The crank lifts a toy's body by 21 mm, turning at about 32 rpm. Datum: the column's front face, ahead positive.

- Body: a level slot 6.2 mm wide, from +3 to +6 mm, greased ABS. Nothing else may pass +3. Between two rails there is 32.7 mm.
- Bearing: a greased bore of 6.3 mm in the column, from 0 to -4.1 mm.
- Behind it on the same axis: a coil spring, 4.8 mm inside, pressing 10 N forwards at -3.6 mm; then a loose gear with a bore of 4.85 mm, from -8.2 to -10.7 mm. A clutch disc is pushed up against the crank's end at -10.7 mm.
- Shaft: 3 mm steel with a 0.5 mm flat, knurled at both ends, its front end at +1.3 mm. A journal on its rear end runs in a second bearing, from -17.1 to -19.5 mm.
- Torque up to 100 mN m. At top dead centre the slot can push down with 110 N.
- Yearly need: 100,000.

Half the stroke gives a throw of 10.5 mm. Pin, disc, journal and the seat for spring and gear are one moulding, in acetal because the slot, the column and the gear all rub on it.

The disc is 28.4 mm across and 2.2 mm thick, and leaves 0.5 mm to the body. The pin is 6 mm and engages the slot over 2.8 mm. At 110 N its root sees 110 x 1.9 = 209 N mm, or 10 MPa, and a 0.4 mm fillet eases the corner. A 2.4 mm core thins the pin against sinking, but stops 0.8 mm short of the disc so that the root stays solid.

Behind the disc a 6 mm hub runs in the column. It steps down to a 4.6 mm sleeve, and the step carries the spring. The sleeve's end stops the clutch disc, which fixes the spring's length. The D-shaped bore is closed in front and passes torque through the shaft's flat.

CAD program (CadQuery, mm):

```python
"""Crank. Its origin is the middle of the disc's back, 0.3 ahead of the column's front face, and z points backwards.
Sizes named _Y also grow backwards, and count from 26 behind that face."""

import math
import cadquery as cq

DRAFT = 1
LONG_DRAFT = 0.6  # on deep walls and on faces that guide
PRESS = 0.02  # on the diameter, for pins and shafts that are knurled, or shut in between two blind holes
LEAD_IN = 0.3  # the chamfer on a bore that a shaft is pressed into
LIFT = 21
COLUMN_FRONT = 26
FACE_W = 2.5
THROW, CRANK_D, CRANK_T, CRANK_PIN_D, CRANK_PIN_L, CRANK_HUB_D = LIFT / 2, 28.4, 2.2, 6, 3.3, 6
CRANK_PIN_CORE, CRANK_PIN_FILLET, CRANK_SLEEVE_D = 2.4, 0.4, 4.6
CRANK_GEAR_Y = -17.8
CRANK_SHAFT_D = 3
CRANK_SHAFT_Y = -COLUMN_FRONT - 1.3
CRANK_Y = -COLUMN_FRONT - 0.3
SHAFT_FLAT = 0.5  # it keys crank and clutch disc to each other
CLUTCH_SPRING_L = 4.6


def peg(d, start, end, taper=DRAFT, x=0, chamfer=0):
    """A round peg along z; it narrows from start to end by the taper, and may be chamfered at its end."""
    slope = math.tan(math.radians(taper))
    length = abs(end - start)
    shoulder = end - math.copysign(chamfer, end - start)
    points = [(0, start), (d / 2, start), (d / 2 - (length - chamfer) * slope, shoulder)]
    if chamfer:
        points.append((d / 2 - length * slope - chamfer, end))
    points.append((0, end))
    return cq.Workplane("XZ", origin=(x, 0, 0)).polyline(points).close().revolve(360, (0, 0), (0, 1))


def keyed(plane, d):
    """The crank shaft's section, its flat toward +x."""
    flat = d / 2 - SHAFT_FLAT
    half = math.sqrt((d / 2) ** 2 - flat**2)
    return plane.moveTo(flat, half).threePointArc((-d / 2, 0), (flat, -half)).close()


def make_crank():
    hub, sleeve = CRANK_GEAR_Y - CLUTCH_SPRING_L - CRANK_Y, CRANK_GEAR_Y + FACE_W - CRANK_Y
    shaft_end, pin_end = CRANK_SHAFT_Y - CRANK_Y, -CRANK_T - CRANK_PIN_L

    crank = (
        cq.Workplane("XY")
        .circle(CRANK_D / 2)
        .extrude(-CRANK_T)
        .union(peg(CRANK_HUB_D + 0.1, 0, hub, LONG_DRAFT))
        .union(peg(CRANK_SLEEVE_D + 0.15, hub, sleeve, LONG_DRAFT))  # spring and gear sit on it
        .union(peg(CRANK_PIN_D + 0.04, -CRANK_T, pin_end, LONG_DRAFT, THROW, 0.4))
    )
    crank = crank.edges(cq.selectors.NearestToPointSelector((THROW, 0, -CRANK_T))).fillet(CRANK_PIN_FILLET)

    crank = crank.cut(peg(CRANK_PIN_CORE, pin_end, -CRANK_T - 0.8, x=THROW))
    crank = crank.cut(
        keyed(cq.Workplane("XY", origin=(0, 0, shaft_end)), CRANK_SHAFT_D - PRESS).extrude(sleeve - shaft_end)
    )
    # the mouth of the shaft's bore
    return (
        crank.faces(">Z")
        .edges()
        .filter(lambda edge: edge.BoundingBox().xmax < CRANK_SHAFT_D / 2)
        .chamfer(LEAD_IN)
    )


result = make_crank()
```
